- Closes an opening in the tail wall of a robot vacuum cleaner and lets the infrared beams of its charging dock through to a receiver inside.
- Datum: the robot's upright axis, with heights from the floor.
- The wall is round, with an outer radius of 163.0 mm at a height of 64 mm. It is 2.8 mm thick and leans in by 1 degree toward the top.
- The opening is 40 mm wide and 12 mm high with fully round ends, centred at 64 mm, and runs straight through along the radius at its middle.
- The receiver has a flat face of 30 x 9 mm, which is bonded to the inside of this part.
- The electronics behind should not be visible.
- Indoor use: dust, damp cloths, light bumps as the robot docks.
- 100,000 a year.

The part must pass infrared, look dark and join a round wall to a flat receiver. Polycarbonate with an infrared-passing dye does the first two, and injection moulding gives both faces in one shot.

The outside follows the wall's radius of 163.0 mm, so the pane lies nearly flush. The inside is flat, which gives the receiver a full bonding face and the mould a simple parting plane. The pane is therefore 3.8 mm thick in the middle and about 2.6 mm at its ends. In the middle it stands 1 mm inside the wall.

Its outline is 39.9 x 11.9 mm at the wall's inner face, 0.05 mm clear all round, and narrows outward by 0.6 degrees. It goes in from outside without force, and the thin gap can take glue. The front face is upright while the wall leans by 1 degree, which leaves a step of only 0.1 mm at the upper and lower edges.

The part in CadQuery (millimetres):

```python
"""Tail window. Dark pane that passes the dock's infrared beams. Its origin is on the robot's upright axis, 64 above the floor; z points outward through the wall, and y up."""

from math import radians, tan
import cadquery as cq

DRAFT = 0.6
RADIUS = 165
SEAM = 20
TAIL_R = 163.8
SHELL_WALL = 2.8
SHELL_DRAFT = 1
TAIL_WINDOW_Z, TAIL_WINDOW = 64, (40, 12)


def lean(height, draft=DRAFT):
    return abs(height) * tan(radians(draft))


def drafted_stadium(length, width, root, tip, true, draft=DRAFT):
    """A stadium extruded from root up to tip, narrowing by the draft. It has its true size at the height true."""
    flare = 2 * lean(true - root, draft)
    return (
        cq.Workplane("XY")
        .workplane(offset=root)
        .slot2D(length + flare, width + flare)
        .extrude(tip - root, taper=draft)
    )


def shell_radius(z):
    return TAIL_R - lean(z - SEAM, SHELL_DRAFT)


outer = shell_radius(TAIL_WINDOW_Z)
pane = drafted_stadium(
    TAIL_WINDOW[0] - 0.1, TAIL_WINDOW[1] - 0.1, outer - SHELL_WALL - 1, RADIUS, true=outer - SHELL_WALL
).intersect(cq.Workplane("XZ").circle(outer).extrude(10, both=True))

result = pane
```
